Each of two brake shoes on a mower clutch is held above a steel flange by two rivets, with a magnet between shoe and flange. From the shoe's top face downward, a rivet passes through:

- the shoe, 0 to 3.5 mm;
- a tubular spacer, 3.5 to 11.5 mm;
- the flange, 11.5 to 16.1 mm.

All holes are 5.2 mm. The magnet gives about 0.2 mWb, and the rivets must not lead a useful share of it past the armature. The brake's drag is 15 N per rivet, with constant engine vibration. Drive belts run 9 mm above the shoe. The spacer must not be crushed when the joint is closed, and the joint is never opened. Wet grass reaches it. 120,000 are needed a year.

Ordinary steel would fail here for a magnetic reason: two 5 mm rivets have 39 mm² of section, which at 1.8 T could lead away 0.07 mWb, a third of the magnet's flux. Stainless 304 is practically non-magnetic, doesn't rust, and is still ductile enough to head cold.

The head is made beforehand, 9.5 mm across and 1.8 mm high, and clears the belts by 7 mm. It rests on an anvil while the tail is spun over under the flange, so the closing force doesn't run through the spacer.

The shank is 5 mm and grips 16.1 mm. The finished tail is 7.5 mm across and 1.6 mm high. A drag of 15 N is nothing to this section; the diameter serves to clamp the stack firmly against vibration.

CAD program (CadQuery, mm):

```python
"""Shoe rivet. Non-magnetic; its head lies on an anvil while its tail is spun over, so that the spacer is spared that force."""

import cadquery as cq

SHELL_T = 5
SKIM = 0.2  # stock on pressed faces that are turned
FLANGE_Z = 30
BRAKE_Z = 38
FLANGE_T = SHELL_T - 2 * SKIM
RIVET_D = 5
RIVET_HEAD = 9.5
RIVET_HEAD_H = 1.8
TAIL_D = 7.5
TAIL_H = 1.6
SHOE_T = 3.5
POST_H = BRAKE_Z - FLANGE_Z


def section(*points):
    """Half a section of a round piece, from (radius, height) corners."""
    return cq.Workplane("XZ").polyline(points).close()


def cap(height, across, down):
    """A rivet's headed end, with its chamfer."""
    return [(0, height), (RIVET_HEAD / 2 - across, height), (RIVET_HEAD / 2, height - down), (RIVET_HEAD / 2, 0), (RIVET_D / 2, 0)]


SHOE_CAP = cap(RIVET_HEAD_H, 0.4, 0.4)
head = SHOE_CAP
grip = SHOE_T + POST_H + FLANGE_T

rivet = section(
    *head, (RIVET_D / 2, -grip), (TAIL_D / 2, -grip), (TAIL_D / 2, -grip - TAIL_H), (0, -grip - TAIL_H)
).revolve(360, (0, 0, 0), (0, 1, 0))

result = rivet
```
